When air fails, a spring-driven pin keeps a sprue picker's arm drawn back. The pin's small cylinder needs a mount on the carriage. Datum: carriage front face (X), arm centre line (Y), axis of the arm's shock absorber (Z).

- Carriage: M4 threads at Y 26 and 45, Z 23. An overhanging saddle starts at Z 30, and the arm's runner reaches Y 17.
- Absorber: 20 mm across, at Y 36, standing out of the face, with a 32 mm slotted nut that must stay adjustable with a hook spanner.
- Lock cylinder: 25 mm square, front face at Y 63, two M4 at 8 mm each way from its axis, diagonally. Pin 6 mm, at X 109.5, Z 0, pointing at the arm.
- The pin catches the arm's end plate at Y 46 to 50 and must hold a 200 N push outwards.

One per machine, 300 machines a year.

The cylinder sits 110 mm in front of the only place to screw to, with an absorber nut in between. A strip with one bend solves it: a foot flat on the carriage and a web running forward beside the absorber. It is laser cut from 4 mm mild steel.

The foot is only 16 mm high and lies above the nut, under the saddle. A 34 mm arc cut into it clears the 32 mm nut, and everything below stays open for the hook spanner. The web's inner face is at Y 59, 7 mm from the nut.

Going forward, the web drops and widens to 28 mm to carry the cylinder. An 8 mm hole passes the pin.

The push acts 13 mm beside and 20 mm below the middle of the narrow 16 x 4 mm section: with the direct pull, 200 × 13 / 42.7 + 200 × 20 / 171 + 200 / 64 = 87 MPa, under half of yield. The screw holes are drilled after bending, so the pin's place along the arm doesn't depend on the bend. How deep it catches does: one degree moves the pin 1.9 mm, of the 4 mm by which it holds the end plate. The web must therefore be square to the foot within half a degree, 1 mm at the pin.

The model, in FreeCAD:

```python
"""Lock bracket. It arches over the absorber's nut, and leaves room below for a hook spanner.

The origin is on the arm's centre line, 19 mm behind the carriage's front face and 262 mm below the absorber's axis.
"""

import math
import FreeCAD as App
import Part
from FreeCAD import Vector

X, Y, Z = Vector(1, 0, 0), Vector(0, 1, 0), Vector(0, 0, 1)
ORIGIN = Vector(0, 0, 0)
ARM_OUT = 330
CLEAR = {3: 3.4, 4: 4.5, 5: 5.5, 6: 6.6, 8: 9}
LOCK_T = 4
CARRIAGE_X = (-28, 19)
SADDLE_Z = (292, 304)
TUNNEL_W = 36
ARM_STOP_AT, ARM_STOP_NUT = (36, 262), (32, 6)  # DIN 70852 nuts, for a hook spanner
LOCK_Y = 63
LOCK_PIN = 6
LOCK_PLAY = 1.5
LOCK_SCREWS, LOCK_FOOT_SCREWS = [(8, -8), (-8, 8)], [(26, 285), (45, 285)]
BEAM_X = (-253, 444)
END_PLATE_T = 10

ARM_HOME = BEAM_X[1] - ARM_OUT
LOCK_X = ARM_HOME + END_PLATE_T + LOCK_PLAY + LOCK_PIN / 2


def outline(*corners):
    """A face through (x, y) corners; a third number rounds that corner. The first corner is sharp."""
    points = [Vector(c[0], c[1], 0) for c in corners]
    edges, last = [], points[0]
    for corner, before, p, after in zip(corners[1:], points, points[1:], points[2:] + points[:1]):
        if len(corner) == 3:
            radius = corner[2]
            a, b = (before - p).normalize(), (after - p).normalize()
            half = a.getAngle(b) / 2
            start, end = p + a * (radius / math.tan(half)), p + b * (radius / math.tan(half))
            middle = p + (a + b).normalize() * (radius / math.sin(half) - radius)
            edges.append(Part.LineSegment(last, start).toShape())
            edges.append(Part.Arc(start, middle, end).toShape())
            last = end
        else:
            edges.append(Part.LineSegment(last, p).toShape())
            last = p
    edges.append(Part.LineSegment(last, points[0]).toShape())
    return Part.Face(Part.Wire(edges))


def drilled(spots, axis, d, depth):
    return [Part.makeCylinder(d / 2, depth, Vector(*at), axis) for at in spots]


front, z, end = CARRIAGE_X[1], ARM_STOP_AT[1], LOCK_X + 14
top, arch = SADDLE_Z[0] - 2, z + 12

foot = outline((front + 14, LOCK_Y), (front, LOCK_Y, 2 * LOCK_T), (front, TUNNEL_W / 2 + 2),
               (front + LOCK_T, TUNNEL_W / 2 + 2), (front + LOCK_T, LOCK_Y - LOCK_T, LOCK_T),
               (front + 14, LOCK_Y - LOCK_T))
foot = foot.translated(Z * arch).extrude(Z * (top - arch))

plate = outline((front + 14, arch), (front + 18, arch, 4), (front + 50, z - 14, 10), (end, z - 14, 2), (end, z + 14, 2), (front + 46, z + 14, 10),
                (front + 18, top, 8), (front + 14, top))
plate = plate.rotated(ORIGIN, X, 90).translated(Y * LOCK_Y).extrude(Y * -LOCK_T)

bracket = foot.fuse(plate).removeSplitter()

holes = drilled([(front, *ARM_STOP_AT)], X, ARM_STOP_NUT[0] + 2, LOCK_T)
holes += drilled([(front, *at) for at in LOCK_FOOT_SCREWS], X, CLEAR[4], LOCK_T)
holes += drilled([(LOCK_X, LOCK_Y, z)], Y * -1, LOCK_PIN + 2, LOCK_T)
holes += drilled([(LOCK_X - b, LOCK_Y, z + a) for a, b in LOCK_SCREWS], Y * -1, CLEAR[4], LOCK_T)
for hole in holes:
    bracket = bracket.cut(hole)

result = bracket
Part.show(result)
```
